Technicians pull this tab to unlatch and withdraw a QSFP+ cable plug from a full switch panel. Sizes in mm; x from the plug's middle, y from its tip, z from its underside.

- It is fixed to two steel tails of the latch slider: 0.4 thick, at x ±8.0, z 2.3–6.2, ending at y 77.5. Each has a 2.2 hole at y 75, z 4.25.
- Pull: up to 30 N rearward. Travel: 2.5.
- The plug's rear face is at y 72 and must not be touched at rest.
- A cable boot leaves that face on the axis z 5.2. It is 7.6 across, tapers to 4.3 and ends at y 103; a 3 mm cable follows. Both must be free to bend.
- Neighbouring plugs limit the width to 19.
- A fingertip must find a hold behind the boot, and nothing may pass y 150.

The tab must flex past a cable yet pull without much stretch, so I use a hard TPU, about Shore 65 D. It is moulded straight over the steel tails. Plastic fills the 2.2 holes and carries the pull in shear: 15 N over two faces of 3.8 mm² is 2 MPa.

It is 18.2 wide, inside the 19 allowed. Two rails, 2.3 × 1.8, run back with 13.6 between them, so the boot stands in the window with 3 mm free on each side. Each rail carries 15 / 4.1, or about 4 MPa. Deep roots wrap the tails and taper away by y 94.

Between y 99 and 111 the rails step up by 2, and the grip then lies at z 9.7 to 11.5, 3 mm above the cable. Its eye, 13.2 × 16, takes a fingertip. The tab ends at y 137, and its edges are rounded 0.4 for the hand.

CAD program (CadQuery, mm):

```python
"""QSFP pull tab."""

import cadquery as cq

EDGE, DRAFT = 0.4, 0.5  # radius of outside edges; draft outside
TAB_BEND = 3
Q_SHOULDER = 52.4
Q_SHEET, Q_ARM_X, Q_DIP = 0.4, 8.9, 0.9  # slider: strip, middle of an arm, depth of its joggles
Q_TAIL_Z = (2.3, 6.2)
Q_TAIL_Y, Q_KEYHOLE_Y, Q_KEYHOLE_D = (70.1, 77.5), 75, 2.2
Q_TAB_W, Q_TAB_Y, Q_RAIL_W, Q_RAIL_Z, Q_LOOP_Z, Q_CRANK_Y = 18.2, (72.3, 137), 2.3, (7.7, 9.5), (9.7, 11.5), (99, 111)
Q_ROOT_Y, Q_ROOT_Z, Q_KNEE_Z, Q_WEB_Y = 78.5, 1.3, 4.5, 94
Q_WINDOW_Y, Q_WINDOW_R, Q_EYE_Y, Q_EYE_W, Q_EYE_L = 114.5, 6.4, 125.7, 13.2, 16


def mid(pair):
    return (pair[0] + pair[1]) / 2


def span(pair):
    return pair[1] - pair[0]


def tab_band(low, high, width):
    """The band between two side-view lines of (y, z), with its edges rounded behind the root."""
    return (
        cq.Workplane("YZ")
        .workplane(offset=-width)
        .polyline(low + high[::-1])
        .close()
        .extrude(2 * width)
        .edges("|X")
        .filter(lambda e: low[0][0] + 1 < e.Center().y < low[-1][0] - 1)
        .fillet(TAB_BEND)
    )


Q_TAB_LINES = [[(Q_TAB_Y[0], rail), (Q_CRANK_Y[0], rail), (Q_CRANK_Y[1], loop), (Q_TAB_Y[1] + 1, loop)]
               for rail, loop in zip(Q_RAIL_Z, Q_LOOP_Z)]

# Plan of the tab: two rails that end in a round loop, with a window and an eye
height = Q_LOOP_Z[1] + 1
window = (
    cq.Workplane("XY")
    .center(0, Q_SHOULDER)
    .rect(Q_TAB_W - 2 * Q_RAIL_W, 2 * (Q_WINDOW_Y - Q_SHOULDER))
    .extrude(height)
    .edges("|Z")
    .fillet(Q_WINDOW_R)
)
eye = cq.Workplane("XY").center(0, Q_EYE_Y).ellipse(Q_EYE_W / 2, Q_EYE_L / 2).extrude(height)
tab = (
    cq.Workplane("XY")
    .moveTo(-Q_TAB_W / 2, Q_TAB_Y[0])
    .lineTo(Q_TAB_W / 2, Q_TAB_Y[0])
    .lineTo(Q_TAB_W / 2, Q_TAB_Y[1] - Q_TAB_W / 2)
    .threePointArc((0, Q_TAB_Y[1]), (-Q_TAB_W / 2, Q_TAB_Y[1] - Q_TAB_W / 2))
    .close()
    .extrude(height)
    .cut(window)
    .cut(eye)
    .intersect(tab_band(*Q_TAB_LINES, Q_TAB_W))
)

# Round the rims of the upper and lower faces, but not the cross lines at the root and the crank
tab = (
    tab.edges("not |Z")
    .filter(lambda e: e.Center().y > Q_WINDOW_Y - 1 or abs(e.tangentAt(0.5).x) < 0.99)
    .fillet(EDGE)
)

# Roots under the rails, with a web that runs out behind them
root_x = (Q_TAB_W - Q_RAIL_W) / 2
root_y = (Q_TAB_Y[0], Q_WEB_Y)
roots = (
    cq.Workplane("XY", origin=(0, 0, mid(Q_RAIL_Z)))
    .pushPoints([(-root_x, mid(root_y)), (root_x, mid(root_y))])
    .rect(Q_RAIL_W, span(root_y))
    .extrude(Q_ROOT_Z - mid(Q_RAIL_Z), taper=DRAFT)
)
relief = (
    cq.Workplane("YZ")
    .workplane(offset=-Q_TAB_W)
    .polyline([(Q_ROOT_Y, 0), (Q_WEB_Y + 1, 0), (Q_WEB_Y + 1, Q_RAIL_Z[0]), (Q_WEB_Y - 1, Q_RAIL_Z[0]),
               (Q_ROOT_Y + 1, Q_KNEE_Z)])
    .close()
    .extrude(2 * Q_TAB_W)
)

# Slots for the tails of the slider's arms, each with a pin through the keyhole
tail_x = Q_ARM_X - Q_DIP
keyhole = (
    cq.Workplane("YZ")
    .workplane(offset=-Q_TAB_W)
    .center(Q_KEYHOLE_Y, mid(Q_TAIL_Z))
    .circle(Q_KEYHOLE_D / 2)
    .extrude(2 * Q_TAB_W)
)
tails = (
    cq.Workplane("XY", origin=(0, 0, Q_TAIL_Z[0]))
    .pushPoints([(-tail_x, mid(Q_TAIL_Y)), (tail_x, mid(Q_TAIL_Y))])
    .rect(Q_SHEET, span(Q_TAIL_Y))
    .extrude(span(Q_TAIL_Z))
    .cut(keyhole)
)

result = tab.union(roots).cut(relief).cut(tails)
```
